Above a test station, a small air-driven slide table hangs from a square post, and this part joins the two. The post is 32 mm wide, with M4 threads on its centre line, 18 and 44 mm below the table's top face. Measured from the post's inner face and centre line, the table takes M4 screws from above at 86 and 131 mm out, both 70 mm to the left as you face that face, and it is 32 mm wide. Its pressing pad works 163.5 mm out and pushes back up with at most 36 N; table and pad weigh about half a kilogram. Hoses and leads need a place to be tied. Indoors, 40 a year.

Post and table ask for an upright face and a level one, so a single bend in a laser-cut sheet is enough. The leg goes down the post, past both threads, and the level part lies on the table.

The sheet is 102 mm wide, from one edge of the post to the far edge of the table, which bridges the 70 mm offset without a second piece. It reaches 157 mm out, 26 mm past the last screw.

The thickness follows from the pad's push: 36 N × 163.5 mm = 5.9 N m. The leg leans only on the 32 mm post, and a screw hole weakens it there. With 4 mm steel that gives 5,900 / ((32 − 4.5) × 4² / 6) = 80 MPa, about a third of yield.

A 4.5 mm hole near the edge takes a cable tie for the hoses. The part is powder-coated after bending.

CAD program (CadQuery, mm):

```python
"""Table hanger. From the post's inner face and centre line, level with the slide table's top; the table lies toward -x and +y."""

import cadquery as cq

CLEAR = {3: 3.4, 4: 4.5, 5: 5.5, 6: 6.6, 8: 9, 10: 11}
PORTAL_X = 376
PORTAL_Y = 50
PORTAL_W = 420
TUBE = 32
POST_PITCH = PORTAL_W - TUBE
TEST_Y = 120
TABLE_X = 382
TABLE_Z = 991
HANGER_T = 4
HANGER_SCREWS = (947, 973)


def shifted(points, x, y):
    return [(x + u, y + v) for u, v in points]


HANGER_L, HANGER_LEG, HANGER_Y = 157, 55, (-16, TEST_Y - PORTAL_Y + 16)
HANGER_X = PORTAL_X + POST_PITCH / 2 - TUBE / 2
TABLE_SCREWS = [(41, 0), (86, 0)]
HANGER_TIE = (-35, HANGER_Y[1] - 7)  # a cable tie goes through this hole and round the edge

t = HANGER_T
hanger = (
    cq.Workplane("XZ", origin=(0, HANGER_Y[0], 0))
    .moveTo(-HANGER_L, 0)
    .lineTo(-HANGER_L, t)
    .lineTo(-2 * t, t)
    .tangentArcPoint((0, -t), relative=False)
    .lineTo(0, t - HANGER_LEG)
    .lineTo(-t, t - HANGER_LEG)
    .lineTo(-t, -t)
    .tangentArcPoint((-2 * t, 0), relative=False)
    .close()
    .extrude(HANGER_Y[0] - HANGER_Y[1])
    .copyWorkplane(cq.Workplane("YZ"))
    .pushPoints([(0, z - TABLE_Z) for z in HANGER_SCREWS])
    .hole(CLEAR[4], t)
    .copyWorkplane(cq.Workplane("XY", origin=(0, 0, t)))
    .pushPoints(shifted(TABLE_SCREWS, TABLE_X - HANGER_X, TEST_Y - PORTAL_Y) + [HANGER_TIE])
    .hole(CLEAR[4], t)
)

result = hanger
```
